In the middle of a turning robot stands a still post on which the robot sets down a microplate, 127.76 x 85.48 x 14.35 mm and 2.5 N, moves round by 90° and takes it by its other sides; this part locates the plate there, in either of two positions at right angles. The post is 20 mm across and takes two M3 screws 9 mm apart; from its top as zero, the turntable's face runs at -1 mm, a spill dam on it of 134 to 140 mm diameter rises to +1.5 mm, and the column's nearest edge passes at 79.7 mm radius. Plates arrive from above, held at the middle of two opposite sides by 60 mm long finger tips with pads 6 mm high, spills must not get inside the dam, surfaces are wiped with 70 % ethanol, and 150 a year are wanted.

Two plate positions have to share one small disc beside a moving column. A diameter of 152 mm leaves 3.7 mm to the column's edge. I mill it from 6061 aluminium, because it needs ribs on top and a groove below, and anodise it.

Sixteen short ribs, eight for each position, stand 128.4 and 86.2 mm apart. That leaves the plate 0.64 mm in length and 0.72 mm in width. A 1 mm chamfer on their tops leads it in. The ribs are only 3 mm high, so the finger tips pass over them and the 6 mm pads still find 11 mm of plate side.

The groove underneath, 130 to 144 mm in diameter and 2.5 mm deep, clears the dam by 2 mm at each side and 1 mm above. The rim outside it hangs 1.5 mm below the dam's top, so liquid off the edge lands outside. The screws are countersunk in a 0.5 mm recess, below the plate. That recess can hold 2.9 ml of a spill over their holes, and bare heads don't seal: liquid would creep past them and out over the post's top, inside the dam. So I have both heads set in neutral-cure silicone sealant when the nest is screwed on. It stands up to wiping with ethanol, but must cure before the nest gets wet, and be renewed whenever a screw has been out.

The part in CadQuery (millimetres):

```python
"""Nest."""

import cadquery as cq

NEST_R = 76
NEST_T = 5
RIB_H = 3
NEST_L = 128.4
NEST_W = 86.2
POST_HOLES = [(-4.5, 0), (4.5, 0)]
DAM_D, DAM_W, DAM_H = 140, 3, 2.5


def level(z):
    return cq.Workplane("XY", origin=(0, 0, z))


def tube(outer, inner, length):
    return cq.Workplane("XY").circle(outer / 2).circle(inner / 2).extrude(length)


nest = cq.Workplane("XY").circle(NEST_R).extrude(NEST_T)

# ribs round an SBS plate, 127.76 x 85.48
for along, across, length in [(2 * 54.5, NEST_W + 3, 10), (2 * 28, NEST_L + 3, 9)]:
    nest = nest.union(level(NEST_T).rarray(along, across, 2, 2).slot2D(length, 3).extrude(RIB_H))
    nest = nest.union(level(NEST_T).rarray(across, along, 2, 2).slot2D(length, 3, 90).extrude(RIB_H))
nest = nest.faces(">Z").edges().chamfer(1)

pocket = level(NEST_T - 0.5).rect(96, 60).extrude(0.5).edges("|Z").fillet(3.5)
nest = nest.cut(pocket)
nest = nest.cut(tube(DAM_D + 4, DAM_D - 2 * DAM_W - 4, DAM_H))  # lies over the turntable's dam

# Countersinks for ISO 10642 heads, set in neutral-cure silicone sealant against spills.
nest = (
    nest.copyWorkplane(level(NEST_T - 0.5))
    .pushPoints(POST_HOLES)
    .cskHole(3.4, 2 * 1.12 * 3, 90)
)

result = nest
```
